This plate ties the heads of three posts on a 680 kg barn robot, carries its floating hood, and takes the whole weight when the robot hangs from a hook. Measure from the drum's axis, x to the left, y to the rear.

- Posts, with 20 mm spigots: (±286, 165) and (0, -300).
- Lifting post, M20 bolt: (0, -40).
- Shaft supports: (±190, -150) and (±190, 270), M6 screws 21 mm before and behind each.
- A spring on the rear shaft pushes two plungers apart with 128 N. They are 40 mm wide and 45 mm long, and their feet dip 6 mm below the plate's top. Each must stop with its outer end at x = 133 and be free to move 15 mm inward.
- Cable entry: cut-out 36 by 112 mm at (-310, 0), M5 screws on 32 by 130 mm.
- Switch target, M6: (0, 105).

Rising rollers pass outside a radius of 440 mm. 400 a year.

Hanging from the hook settles the thickness. Of 6.7 kN, the front post pulls 44%, 260 mm from the lifting post: 765 Nm. The strip between the two windows is 160 mm wide, less the 21 mm bolt hole. At 12 mm thick that gives 3,336 mm³ and 229 MPa. S235 would be at its limit, so the plate is S355, which keeps a factor of 1.5.

Everything else is an outline and holes, so a laser cuts the blank, and zinc plating protects the finished plate. Two kinds of hole need more than the laser. The posts' spigots measure 19.96 mm, and a laser can't hold 0.04 mm of play in 12 mm steel, so their holes are cut at 19 mm and bored to 20 H7 in one setting. The shaft supports' M6 holes and the cable entry's M5 holes, which the model draws at thread size, are left out of the cut, drilled 5 and 4.2 mm and tapped. The switch target's screw comes from below through a plain 6.6 mm hole, which the laser cuts. The outline runs from fixing to fixing with 25 mm corners and stays inside the rollers' circle. Two windows of 140 by 220 mm take out 5.7 kg.

The plungers run in two slots, 41 mm wide and 61 mm long. The slots' outer ends, at x = 133, hold the spring's preload, so the hood stays centred with no extra stops. Shaft supports and cable entry screw into tapped holes.

The model, in build123d:

```python
"""Top plate."""

import math
from build123d import *

POST_SPIGOT_D = 20
POSTS_AT = [(330, 30), (330, 150), (300, 270)]
TOP_T = 12
EYE_Y = -40
X_FLOAT = 15
Y_FLOAT = 35
SLIDE_Y = 60
ROD_L = 440
X_ROD_OFF = 210
SLIDE_OFF = 149
HOLDER_L = 20
HOLDER_SCREW = 21
BLOCK_L = 32
BLOCK_SCREW = 22.5
SPRING_L = 176
PLUNGER_W = 40
PLUNGER_PLAY = 1
SENSOR_Y = 105
ENTRY = (147, 58, 17)
ENTRY_HOLE = (112, 36)
ENTRY_BOLTS = (130, 32)
RISER_X = -310
X_HOLD_OFF, Y_HOLD_OFF = (SLIDE_OFF + (BLOCK_L + HOLDER_L) / 2 + travel for travel in (X_FLOAT, Y_FLOAT))
PLUNGER_L = SLIDE_OFF - (BLOCK_L + SPRING_L) / 2
CLEAR = {3: 3.4, 4: 4.5, 5: 5.5, 6: 6.6, 8: 9, 10: 11, 16: 18}
CUT = Mode.SUBTRACT


def polar(r, angle):
    return r * math.cos(math.radians(angle)), r * math.sin(math.radians(angle))


def corners(w, l, x=0, y=0):
    return [(x + i * w / 2, y + j * l / 2) for i in (-1, 1) for j in (-1, 1)]


POSTS = [polar(*p) for p in POSTS_AT]
X_HOLDS, X_SLIDES = corners(2 * X_HOLD_OFF, 2 * X_ROD_OFF, 0, SLIDE_Y), corners(2 * SLIDE_OFF, 2 * X_ROD_OFF, 0, SLIDE_Y)
X_HOLD_SCREWS, X_SLIDE_SCREWS = ([(x, y + s * off) for x, y in at for s in (-1, 1)] for at, off in ((X_HOLDS, HOLDER_SCREW), (X_SLIDES, BLOCK_SCREW)))
X_SPRING = Pos(0, SLIDE_Y + X_ROD_OFF)


def holes(d, *at):
    with Locations(*at):
        Circle(d / 2, mode=CUT)


def flat(sketch, t):
    with BuildPart() as plate:
        extrude(sketch, t)
    return plate.part


def plunger_slots(place, travel):
    """Their outer ends hold the spring's preload."""
    length = PLUNGER_L + travel + PLUNGER_PLAY
    with Locations(*[place * Pos(s * (SPRING_L / 2 + PLUNGER_L - length / 2), 0) for s in (-1, 1)]):
        Rectangle(length, PLUNGER_W + PLUNGER_PLAY, mode=CUT)


(side, back), front, wing = POSTS[0], POSTS[2][1], ROD_L / 2 + 10
near, far = SLIDE_Y - X_ROD_OFF - 45, SLIDE_Y + X_ROD_OFF + 45
with BuildSketch() as plate:
    Polygon((-45, front - 40), (45, front - 40), (wing, near), (side + 45, back), (wing, far), (-wing, far), (-side - 45, back + 20), (RISER_X - 40, -ENTRY[0] / 2 - 15), (-wing, near), align=None)
    fillet(plate.vertices(), 25)
    with Locations(*[(s * 150, SLIDE_Y) for s in (-1, 1)]):
        RectangleRounded(140, 220, 30, mode=CUT)
    with Locations((RISER_X, 0)):
        RectangleRounded(*ENTRY_HOLE[::-1], 3, mode=CUT)
    plunger_slots(X_SPRING, X_FLOAT)
    holes(POST_SPIGOT_D, *POSTS)
    holes(21, (0, EYE_Y))
    holes(CLEAR[6], (0, SENSOR_Y))
    holes(6, *X_HOLD_SCREWS)
    holes(5, *corners(*ENTRY_BOLTS[::-1], RISER_X))

result = flat(plate.sketch, TOP_T)
```
